At the end of a clamped electrode bar, one block has to join a full-size plate tab to a smaller one and pass current between them. The tabs' facing sides are 24.3 mm apart.

Take the bar's top edge as datum. The inner tab's contact area is 38 mm wide and reaches 33 mm down. The outer tab's contact area is as wide but reaches only 18 mm down. No flat end face of the block should be left bare below it. Two 8 mm rods pass through everything, 10 mm below the datum and 21 mm apart, centred on the width. Each pulls 310 N.

Expect 600 °C, plasma and acid washing. We build 4,000 a year.

Both end faces should be all contact. The block starts as a 38 × 33 × 24.3 mm graphite piece with two 8.4 mm rod holes. On the outer side, a slope starts 18 mm below the top edge, exactly where the smaller tab's contact ends. It runs back 10 mm by the bottom edge, so the underside is still 14.3 mm long.

The outer face that remains is 38 × 18 mm less the two holes, about 573 mm². The rods press it with 620 / 573 = 1.1 MPa, which is little for graphite.

The slope is one straight milling cut across the full width. The two contact faces are then ground parallel, to 24.3 mm within 0.02 mm, so that the tabs stay straight when clamped.

The model, in OpenSCAD:

```openscad
// Angled block. The origin is midway between the rods and halfway along the block.
// y points down, so the bar's top edge is at y = -10; z points to the smaller tab.

$fn = 96;

PLATE_T = 2.3;
GAP = 11;
NARROW_H = 18;
BAR_W = 38;
BAR_H = 33;
ROD_SPAN = 21;
ROD_IN = 10;
BLOCK_L = 2 * GAP + PLATE_T;
ANGLE_L = 10;
ROD_HOLE = 8.4;

eps = 0.1;

module contact_block(length = BLOCK_L) {
    linear_extrude(length, center = true)
        difference() {
            translate([0, BAR_H / 2 - ROD_IN])
                square([BAR_W, BAR_H], center = true);
            for (x = [-ROD_SPAN / 2, ROD_SPAN / 2])
                translate([x, 0])
                    circle(d = ROD_HOLE);
        }
}

// Wedge that slopes the outer face back to the bottom edge, drawn out along its slope
module angle_cut() {
    y = BAR_H - ROD_IN;
    z = BLOCK_L / 2;
    dy = eps * (BAR_H - NARROW_H);
    dz = eps * ANGLE_L;

    rotate([90, 0, 90])
        linear_extrude(BAR_W + 2 * eps, center = true)
            polygon([
                [y + dy, z - ANGLE_L - dz],
                [y + dy, z + dz],
                [NARROW_H - ROD_IN - dy, z + dz]
            ]);
}

difference() {
    contact_block();
    angle_cut();
}
```
